This shaft takes the drive from a servomotor to a gear wheel in a robot's forearm, at up to 3,500 rpm with 8 N m for good and 20 N m at peak. From the motor's mounting face, the motor's shaft is 19 mm across and 30 mm long with a 6 mm key, two 6206 bearings stand at 5 to 21 and 64 to 80 mm, a seal for a 30 mm shaft at 54 to 61 mm, and the wheel, module 2 with 48 teeth on a centre distance of 70 mm, at 99 to 117 mm. Another wheel, 100 mm across on the same axis as the first, begins at 123 mm, and the bore round the teeth is 56 mm; the gear end runs in oil, and 150 shafts are needed a year.

A centre distance of 70 mm at module 2 leaves 22 teeth for the pinion. Its root circle is 39 mm. A separate gear on a 30 mm seat would keep about 1 mm over its keyway, so I cut the teeth on the shaft itself.

The motor end is a 19 mm socket with a keyway, and the motor plugs in. The shaft has its own two bearings, so the tooth force of 20 / 0.022 = 910 N stays off the motor's. The front bearing sits between a 35 mm shoulder and a circlip. The land for the seal is slightly smaller than the journals, so the bearing slides over it.

The shaft ends at 118 mm, 5 mm before the next wheel. Its teeth are 20 mm wide and overlap the wheel by 1 mm at each side.

It is turned, hobbed, slotted, case-hardened, then ground on journals, seal land and socket. The thin spot is 2.2 mm of wall round the groove at the keyway's end.

The keyway ends at 33 mm from the motor's face. Against solid steel the slotting tool has no run-out there, so the keyway opens into a turned groove, from 33 mm to the socket's floor at 37 mm. The groove is 25.5 mm across, because the keyway's corners reach 25.3 mm.

The model, in build123d:

```python
"""A6 drive shaft. z runs from the motor toward the teeth, and the motor's mounting face is at z = -417."""

from collections import namedtuple
from math import acos, cos, degrees, pi, radians, sin, tan
from build123d import *

Z = Vector(0, 0, 1)
KEYWAY = {4: (4, 2.5, 1.8), 5: (5, 3, 2.3), 6: (6, 3.5, 2.8), 10: (8, 5, 3.3)}  # DIN 6885 by width: height, depth in shaft, depth in hub
SLIP = 0.02
BACKLASH = 0.06
JOURNAL = 0.01
Motor = namedtuple("Motor", "side pilot circle screw flange length shaft stub key")
Groove = namedtuple("Groove", "d start end")


def spot(axis, level, u=0, v=0):
    """The point at that level along an axis, and u, v along the other two."""
    return Vector({"x": (level, u, v), "y": (u, level, v), "z": (u, v, level)}[axis])


def polar(radius, angle, centre=(0, 0)):
    return centre[0] + radius * cos(radians(angle)), centre[1] + radius * sin(radians(angle))


def evenly(count, first=0):
    return [first + 360 * k / count for k in range(count)]


def box(u0, u1, v0, v1, radius=0):
    return [(u0, v0, radius), (u1, v0, radius), (u1, v1, radius), (u0, v1, radius)]


def stepped(start, outside, inside=(), edge=0.5):
    """Half section of a turned piece from steps (diameter, to), with a lead-in chamfer on every outer corner."""
    def chain(steps):
        return [p for (d, to), z in zip(steps, [start] + [s[1] for s in steps]) for p in ((d / 2, z), (d / 2, to))]
    sharp, corners = [Vector(p) for p in chain(outside) + chain(inside or [(0, outside[-1][1])])[::-1]], []
    for a, b, c in zip(sharp[-1:] + sharp, sharp, sharp[1:] + sharp[:1]):
        size = min(edge, (a - b).length / 2.5, (c - b).length / 2.5)
        corners += [b + (p - b).normalized() * size for p in (a, c)] if b.X and (b - a).cross(c - b).Z > 0 else [b]
    return [(round(p.X, 3), round(p.Y, 3)) for p in corners]


FOREARM = 720
WRIST_MOTOR = Motor(side=100, pilot=95, circle=115, screw=8, flange=10, length=190, shaft=19, stub=30, key=6)
ARM_FRONT = 303
WRIST_BACK = ARM_FRONT - FOREARM
WRIST_SEAM = -337
MODULE = 2
PINION_TEETH = 22
WHEEL_W = 18
WHEEL_X = {"A4": -270, "A5": -294, "A6": -318}
B6206 = (30, 62, 16)
DRIVE_START = WRIST_BACK + 5
DRIVE_SOCKET = 28
SLOT_RELIEF = 25.5  # a groove at the socket's floor, clear of the keyway's corners, in which the slotting tool runs out
DRIVE_SHAFTS = {axis: stepped(DRIVE_START, [(30 + JOURNAL, WRIST_SEAM), (35, x - 1), (MODULE * (PINION_TEETH + 2), x + WHEEL_W + 1)],
                              [(WRIST_MOTOR.shaft + SLIP, DRIVE_START + DRIVE_SOCKET), (SLOT_RELIEF, DRIVE_START + DRIVE_SOCKET + 4), (0, x + WHEEL_W + 1)]) for axis, x in WHEEL_X.items()}
DRIVE_GROOVE = Groove(28.6, WRIST_SEAM - B6206[2] - 1.6, WRIST_SEAM - B6206[2])  # DIN 471, 30 x 1.5
SEAL_LAND = Groove(29.94, DRIVE_START + B6206[2], DRIVE_GROOVE.start)


def across(axis, level):
    """The sketch plane at that level along an axis."""
    return {"x": Plane.YZ.offset(level), "y": Plane.XZ.offset(-level), "z": Plane.XY.offset(level)}[axis]


def outline(corners, plane=Plane.XY):
    """A sketch through corners (u, v) or (u, v, radius)."""
    with BuildSketch(plane) as sketch:
        Polygon(*[c[:2] for c in corners], align=None)
        for u, v, radius in (c for c in corners if len(c) > 2 and c[2]):
            fillet(sketch.vertices().sort_by_distance((u, v, 0))[0], radius)
    return sketch.sketch


def disc(radius, plane=Plane.XY, centre=(0, 0)):
    with BuildSketch(plane) as sketch:
        with Locations(centre):
            Circle(radius)
    return sketch.sketch


def prism(corners, axis, start, end, draft=0, mode=Mode.ADD):
    """Extrudes an outline along an axis; with draft it narrows toward the end."""
    face, way = outline(corners, across(axis, start)).face(), spot(axis, end - start).normalized()
    extrude(face if face.normal_at().dot(way) > 0 else -face, abs(end - start), taper=draft, mode=mode)


def lathe(corners, axis="z", centre=(0, 0), mode=Mode.ADD):
    """Revolves a half section (radius, level) about an axis."""
    origin, way, side = spot(axis, 0, *centre), spot(axis, 1), spot(axis, 0, *polar(1, 253))
    revolve(outline(corners, Plane(origin, side, side.cross(way))), Axis(origin, way), mode=mode)


def neck_down(*grooves):
    for groove in grooves:
        lathe(box(groove.d / 2, groove.d, groove.start, groove.end), mode=Mode.SUBTRACT)


def tooth_outline(module, count, level=0):
    """A sketch of involute teeth, 20 degrees, with a tooth on +x."""
    pitch_r = module * count / 2
    base, root, tip = pitch_r * cos(radians(20)), pitch_r - 1.25 * module, pitch_r + module
    involute = lambda r: tan(acos(base / max(r, base))) - acos(base / max(r, base))
    flank = lambda r, angle, side: polar(r, angle + side * degrees((pi * module / 2 - BACKLASH) / 2 / pitch_r + involute(pitch_r) - involute(r)))
    with BuildSketch(Plane.XY.offset(level)) as sketch:
        edges = []
        for a in evenly(count):
            for side in (-1, 1):
                edges.append(Edge.make_three_point_arc(*(flank(r, a, side) for r in (max(base, root), pitch_r, tip))))
                if base > root:
                    edges.append(Edge.make_line(flank(root, a, side), flank(base, a, side)))
            edges += [Edge.make_line(flank(tip, a, -1), flank(tip, a, 1)), Edge.make_line(flank(root, a, 1), flank(root, a + 360 / count, -1))]
        make_face(edges)
    return sketch.sketch


def cut_teeth(module, count, start, end):
    gaps = disc(module * (count / 2 + 2), Plane.XY.offset(start)) - tooth_outline(module, count, start)
    extrude(gaps, end - start, Z, mode=Mode.SUBTRACT)


def keyway(shaft, width, start, end):
    prism(box(0, shaft / 2 + KEYWAY[width][2], -width / 2, width / 2), "z", start, end, mode=Mode.SUBTRACT)


axis = "A6"

with BuildPart() as shaft:
    lathe(DRIVE_SHAFTS[axis])
    neck_down(SEAL_LAND, DRIVE_GROOVE)
    cut_teeth(MODULE, PINION_TEETH, WHEEL_X[axis] - 1, WHEEL_X[axis] + WHEEL_W + 1)
    keyway(WRIST_MOTOR.shaft, WRIST_MOTOR.key, DRIVE_START, DRIVE_START + DRIVE_SOCKET)

result = shaft.part
```
